This is the body of an outdoor snap hook that joins a 10 mm bar to a chain link of 5 mm wire, 11 mm wide inside, under 1,570 N, of which the shut gate takes about 500 N; the hook must pass a 50 mm hole, and 100,000 are needed a year. From the gate's pivot, with X toward the nose and Y inward, the 8 mm gate has a fork with a 3.4 mm slot ending at X 5, a 3 mm rivet, and a 2.4 mm neck whose underside lies at Y 0.6 from X 27.6 to 31.45; the wider head behind it reaches X 34.4, and its underside rises at 48° from X 31.8. A spring plunger 0.8 mm thick presses with 24 to 48 N at a point 3.8 mm from the pivot, 67° from X, and swings there from −23° to +32°.

The body is one 8 mm S355 rod, bent in one plane and then trimmed, which leaves 3 mm of play in the link. A 16 mm bowl radius makes it 40 mm wide. With the gate's help the spine bends under 1,570 × 16 − 500 × 32 = 9,100 N mm, or 181 MPa. Direct pull and the curve bring that to an estimated 265 MPa, too much for S235.

The tongue is 3.2 mm thick, 0.2 mm less than the fork's slot. It ends 4.5 mm from the pivot, short of the slot's floor. The plunger's seat opens from −30° to +40°, 7 to 8° beyond the plunger's swing at each end, and 1.75 mm of metal remains beside the 3.1 mm hole.

The nose has a 2.8 mm slot with its floor at Y 0.6, where the neck stops. The teeth stand at X 31.3, 0.15 mm from the head. The slot's mouth flares to catch a neck that arrives off-centre. The eye is 13 mm inside, loose on the wire.

The part in OpenSCAD (millimetres):

```openscad
/* Hook body. */

$fn = 96;
eps = 0.01;

function polar(length, angle) = length * [cos(angle), sin(angle)];

ROD = 8;
TRIM = 1;  // the cut rod is this much too long at a trimmed end
NOSE_X = 28;
BOWL_X = 33.5;
BOWL_R = 16;
BOWL_ANGLE = 201;
KINK_R = 9.5;  // the tightest bend that the rod bears; the step outside it is cut and not pressed
// foot of that step, from the bowl's centre
CREASE_ALONG = 40.5;
CREASE_OUT = 20.2;
CREASE_ANGLE = 60;
CREASE_R = 0.8;
EYE_R = 10.5;
LEG = 9;
LEG_ANGLE = 15;
BOWL = [BOWL_X, BOWL_R];
CREASE = BOWL + polar(CREASE_ALONG, BOWL_ANGLE) + polar(CREASE_OUT, BOWL_ANGLE - 90);
EYE = polar(-LEG, LEG_ANGLE) + polar(EYE_R, LEG_ANGLE + 90);
KINK_ANGLE = acos((BOWL_R + (EYE - BOWL) * polar(1, BOWL_ANGLE + 90) + KINK_R) / (EYE_R + KINK_R));
KINK = EYE + polar(EYE_R + KINK_R, BOWL_ANGLE - 90 - KINK_ANGLE);
RIVET_HOLE = 3.1;
TONGUE = 3.2;
TONGUE_R = 4.5;
SHOULDER = 4.4;
// the pusher's seat leaves 1.75 of metal beside the rivet hole
SEAT = polar(3.8, 67);
SEAT_R = 0.5;
SEAT_SLOPE = 30;
LIP = 0.6;
LIP_ANGLE = 40;
NOTCH = [31.3, -0.3];
NOTCH_R = 0.4;
RAMP_ANGLE = 48;
// the tooth is square to the gate, so load draws the gate shut, and its top leans back to lead the key in
TOOTH_Y = 2.2;
TOOTH_LEAD = 15;
KEY_Y = 0.6;
KEY_PLAY = 0.15;
// the slot's flared mouth gathers the neck from 1.3 to either side
NOSE_SLOT = 2.8;
MOUTH_Y = 1.2;
MOUTH_ANGLE = 30;
KEY_X = NOTCH.x + KEY_PLAY;

function steps(from, to) = ceil($fn * abs(to - from) / 360);

// Points of an arc, both ends included.
function arc(centre, r, from, to) =
    let (n = steps(from, to))
    [for (i = [0 : n]) centre + polar(r, from + (to - from) * i / n)];

// Stations [point, heading] of a bend between two headings; r is negative for a right turn.
function bend(centre, r, from, to, first = 0) =
    let (n = steps(from, to))
    [for (i = [first : n])
        let (heading = from + (to - from) * i / n)
        [centre + polar(r, heading - 90), heading]];

// Round rod along a list of stations.
module rod(path, d) {
    n = $fn;
    last = len(path) - 1;
    points = [
        for (station = path, j = [0 : n - 1])
            let (p = station[0] + polar(d / 2 * cos(360 * j / n), station[1] + 90))
            [p.x, p.y, d / 2 * sin(360 * j / n)]
    ];
    sides = [
        for (i = [0 : last - 1], j = [0 : n - 1])
            let (k = (j + 1) % n)
            [i * n + j, (i + 1) * n + j, (i + 1) * n + k, i * n + k]
    ];
    ends = [
        [for (j = [0 : n - 1]) j],
        [for (j = [n - 1 : -1 : 0]) last * n + j]
    ];
    polyhedron(points = points, faces = concat(sides, ends), convexity = 6);
}

// What is trimmed away between the rod's ends: round the tongue, into the pusher's seat, up the nose and through its notch.
module gap_outline() {
    slope = SEAT + polar(SEAT_R, -90 - SEAT_SLOPE);
    toe = -SEAT_SLOPE + asin(slope * polar(1, 90 - SEAT_SLOPE) / TONGUE_R);  // where the slope meets the round end
    end = polar(TONGUE_R, -80);
    lip = SEAT + polar(SEAT_R, LIP_ANGLE + 90) + polar(LIP, LIP_ANGLE);
    ramp = NOTCH + polar(ROD, RAMP_ANGLE);
    setback = NOTCH_R / tan((90 - RAMP_ANGLE) / 2);  // from the notch's corner to the ends of its fillet
    tooth_top = [NOTCH.x, TOOTH_Y] + polar(2.5, 90 + TOOTH_LEAD);
    polygon(concat(
        arc([0, 0], TONGUE_R, -80, toe),
        arc(SEAT, SEAT_R, 270 - SEAT_SLOPE, LIP_ANGLE + 90),
        [lip, lip + polar(2, LIP_ANGLE + 90), ramp + [-2, 2], ramp],
        arc(NOTCH + [NOTCH_R, setback], NOTCH_R, RAMP_ANGLE - 90, -180),
        [
            [NOTCH.x, TOOTH_Y],
            tooth_top,
            [NOSE_X, tooth_top.y],
            [NOSE_X, -ROD],
            [end.x, -ROD]
        ]
    ));
}

module crease_outline() {
    setback = CREASE_R / tan((180 - CREASE_ANGLE) / 2);
    start = CREASE - polar(ROD, BOWL_ANGLE);
    foot = CREASE - polar(setback, BOWL_ANGLE);
    end = CREASE + polar(ROD, BOWL_ANGLE - CREASE_ANGLE);
    polygon(concat(
        [start],
        arc(foot + polar(CREASE_R, BOWL_ANGLE - 90), CREASE_R, BOWL_ANGLE + 90, BOWL_ANGLE + 90 - CREASE_ANGLE),
        [end]
    ));
}

// Section of the nose's slot, in Y and Z.
module slot_section() {
    mouth = [MOUTH_Y, NOSE_SLOT / 2];
    half = [[KEY_Y, NOSE_SLOT / 2], mouth, mouth + polar(ROD / 2, MOUTH_ANGLE)];
    polygon(concat(
        [for (p = half) [p.x, -p.y]],
        [for (i = [len(half) - 1 : -1 : 0]) half[i]]
    ));
}

tip = polar(TONGUE_R + TRIM, LEG_ANGLE);
path = concat(
    [[[NOSE_X - TRIM, 0], 0]],
    bend(BOWL, BOWL_R, 0, BOWL_ANGLE),
    bend(KINK, -KINK_R, BOWL_ANGLE, BOWL_ANGLE - KINK_ANGLE),  // kink
    bend(EYE, EYE_R, BOWL_ANGLE - KINK_ANGLE, 360 + LEG_ANGLE, first = 1),  // eye
    [[tip, LEG_ANGLE]]
);

difference() {
    rod(path, ROD);

    // flats of the tongue
    rotate(LEG_ANGLE)
        for (side = [-1, 1])
            translate([-SHOULDER, -(ROD + 2) / 2, side * (TONGUE + ROD) / 2 - ROD / 2])
                cube([2 * ROD, ROD + 2, ROD]);
    cylinder(d = RIVET_HOLE, h = 2 * ROD, center = true);

    // both ends, and the step at the kink
    linear_extrude(height = 2 * ROD, center = true) gap_outline();
    linear_extrude(height = 2 * ROD, center = true) crease_outline();

    // slot of the nose
    translate([NOSE_X - eps, 0, 0])
        rotate([90, 0, 90])
            linear_extrude(height = KEY_X - NOSE_X + eps) slot_section();
}
```
